Every leg of a small indoor walking robot hangs on a fixed post that stands out from a 3 mm polycarbonate wall. Six go into a robot, so 60 a year. The hinge pin, steel, 2.5 × 6 mm, lies 10.5 mm outside the wall and must be held fast in the post. The leg's fork turns about it; the fork has a slot 2.9 mm wide whose floor is 3.5 mm from the pin, and its body is 6.35 mm in diameter.

The wall has a hole of 6.35 × 4.85 mm with corners of 1.25 mm radius, its short side parallel to the pin, and this must keep the pin's direction. The post has to be drawn tight from inside the wall. A foot puts up to 234 N mm on the hinge, in the plane of the pin, and on some legs a rod pushes the fork towards the wall with up to 44 N.

The post has to stay square to a plastic wall, so clamping decides its shape. It is turned from brass bar, milled and nickel plated.

An 8.5 mm flange bears on the wall's outer face. Behind it a 6.3 mm spigot with flats 4.8 mm apart enters the hole with 0.05 mm of play and keeps the pin's direction within about 0.7 degrees. The spigot is 2.6 mm long, less than the wall's 3 mm, so an M3 screw in its end, with a 9 mm washer under its head, clamps the plastic and doesn't just bottom on brass. The washer is needed: a 5.7 mm head alone would overlap the hole by only 0.4 mm on two sides and crush the plastic there. With 250 N of clamping over about 27 mm² of flange the pressure is 9 MPa. The thread is 6 mm deep.

At the other end two flats leave a 2.7 mm tongue with 0.1 mm of room on each side in the fork. Its end is rounded to turn inside the slot. The pin hole is reamed to 2.48 mm for a press fit, with a small countersink to start the pin.

The part in OpenSCAD (millimetres):

```openscad
/* Hip post. The fixed half of the hinge: the origin is the middle of the pin, which lies along x.
   z points out of the wall, whose outer face is at z = -10.5. */

$fn = 96;
eps = 0.01;

BREAK = 0.3;  // lead-in chamfer
SHEET = 3;
DECK_W = 58;
RAIL_IN = DECK_W / 2;
RAIL_OUT = RAIL_IN + SHEET;
TUBE_D = 6.35;
HIP_Y = 42.5;
TONGUE_HOLE = 2.48;
TONGUE_MOUTH = 2.9;
TONGUE_T = 2.7;
KNUCKLE = 3.5;
POST_L = HIP_Y - RAIL_OUT;
FLANGE_D = 8.5;
FLANGE_T = 0.8;
KEY_D = 6.3;
KEY_FLATS = 4.8;
KEY_L = SHEET - 0.4;
POST_TAP = 6;
POST_DRILL = 7.2;

r = TUBE_D / 2;
end = -POST_L - KEY_L;

// Round post with its flange and domed top
module post() {
    rotate_extrude()
        polygon(concat(
            [[0, -POST_L], [FLANGE_D / 2, -POST_L],
             [FLANGE_D / 2, FLANGE_T - POST_L], [r, FLANGE_T - POST_L]],
            [for (i = [0 : $fn / 4]) let (a = i * 360 / $fn) [r * cos(a), r * sin(a)]]
        ));
}

// Key below the flange, with two flats
module key() {
    intersection() {
        rotate_extrude()
            polygon([[0, end], [KEY_D / 2 - BREAK, end], [KEY_D / 2, end + BREAK],
                     [KEY_D / 2, eps - POST_L], [0, eps - POST_L]]);
        translate([0, 0, -POST_L])
            cube([KEY_FLATS, 2 * TUBE_D, 4 * KEY_L], center = true);
    }
}

// Countersunk pin hole, along z from the mouth
module pin_hole() {
    rotate_extrude()
        polygon([[0, -eps], [TONGUE_MOUTH / 2 + eps, -eps],
                 [TONGUE_HOLE / 2, (TONGUE_MOUTH - TONGUE_HOLE) / 2],
                 [TONGUE_HOLE / 2, TUBE_D], [0, TUBE_D]]);
}

// Screw bore, open at the end of the key
module screw_bore() {
    rotate_extrude()
        polygon([[0, end - eps], [1.5, end - eps], [1.5, end + POST_TAP],
                 [1.25, end + POST_TAP], [1.25, end + POST_DRILL],
                 [0, end + POST_DRILL + 0.75]]);
}

difference() {
    union() {
        post();
        key();
    }
    // Cheeks of the tongue
    for (k = [-1, 1])
        translate([k * (TONGUE_T + TUBE_D) / 2, 0, TUBE_D - KNUCKLE])
            cube([TUBE_D, 2 * TUBE_D, 2 * TUBE_D], center = true);
    translate([TONGUE_T / 2, 0, 0])
        rotate([0, -90, 0])
            pin_hole();
    screw_bore();
}
```
